In an ion source, an electrode at the closed end of the ion chamber pushes the ions out toward the lenses. Positions are from the source block's rear face, positive toward the lenses.

- The ion chamber is a 9 mm bore that starts at +4.
- An electron beam, 2 mm thick, crosses it at +15 and must not be touched.
- Two ceramic bushes with 3.1 bores insulate the electrode from the block. The inner one ends at +8 and the outer one at -4.
- An M3 nut, 2.4 high, behind the outer bush clamps everything together; a wire is attached behind it.
- Up to 200 V against the block, 300 °C, high vacuum: no magnetic steel, no plating, no trapped air.
- It comes out for cleaning. 150 a year.

The shape follows from the stack: a disc that sits on the inner bush, and a stem through both bushes to the nut. I turn it in one piece from 303, which is practically non-magnetic, needs no plating at 300 °C and can be polished again when it is dirty.

The disc is 8 mm in diameter and 2 thick, from +8 to +10. It leaves 0.5 to the 9 mm bore, plenty for 200 V in vacuum, while covering most of the chamber's end. Its face stays 4 short of the electron beam. The front edge is broken by 0.2, since a sharp edge concentrates the field.

The stem is 3 mm and runs back to -8, so 1.6 stands out behind the nut for the wire. The last 6 mm are threaded M3, which covers the nut's place. There are no blind holes, so nothing traps air.

The part in CadQuery (millimetres):

```python
"""Repeller. Its plate pushes the ions out of the ion volume; z = 0 is the end of its stem."""

import cadquery as cq

REPELLER_Y = (107, 125)

length = REPELLER_Y[1] - REPELLER_Y[0]
result = (
    cq.Workplane("XZ")
    .polyline([(0, 0), (1.1, 0), (1.5, 0.4), (1.5, length - 2), (4, length - 2), (4, length - 0.2), (3.8, length), (0, length)])
    .close()
    .revolve(360, (0, 0), (0, 1))
)
```
